- Needed: an inner stiffener for a cantilever box boom; six stand along each boom, 72 a year.
- The boom's side plates are 480 mm apart inside.
- At five stations the clear height inside is 530 mm. At the sixth, over the column, a thicker bottom plate leaves 515.5 mm. One shape should serve all six.
- Long welds run along the box's inner corners.
- A saddle rides on one side plate, on two rails 430 mm apart. It pulls the upper rail outward and presses the lower one inward with about 5.5 kN each.
- The boom's top plate is in tension, and its load rises and falls with every crossing.
- Weight on the boom adds to its sag.

The side plate that carries the rails would bend in and out, so each stiffener ties it to the opposite plate over nearly its whole height.

The lowest station sets the height: 515.5 mm. At the other five the plate then ends 14.5 mm below the top. That suits the load, since a weld across a plate in changing tension invites cracks. At the sixth it reaches the top but is not welded there.

I cut it from 8 mm S355 by laser, which makes outline and opening in one go. The corners have a 40 mm radius, so they stay clear of the long welds. An opening of 280 by 310 with 60 mm corner radii takes out 5.3 kg and leaves a frame about 100 mm wide all round, which still holds the box square.

The part in CadQuery (millimetres):

```python
"""Boom diaphragm. It is never welded to the top plate, which is in tension, and at five of its six stations it stops short of it."""

import cadquery as cq

GRIND = 0.5
COLUMN_D = 500
DIAPHRAGM_T = 8
BOOM_H = 550
BOOM_T = 10
BOOM_IN = COLUMN_D - 2 * BOOM_T
SEAT_T = 25 - GRIND

h = BOOM_H - BOOM_T - SEAT_T

window = (
    cq.Workplane("XY")
    .center(0, h / 2)
    .rect(280, 310)
    .extrude(DIAPHRAGM_T)
    .edges("|Z")
    .fillet(60)
)

result = (
    cq.Workplane("XY")
    .center(0, h / 2)
    .rect(BOOM_IN, h)
    .extrude(DIAPHRAGM_T)
    .edges("|Z")
    .fillet(40)
    .cut(window)
)
```
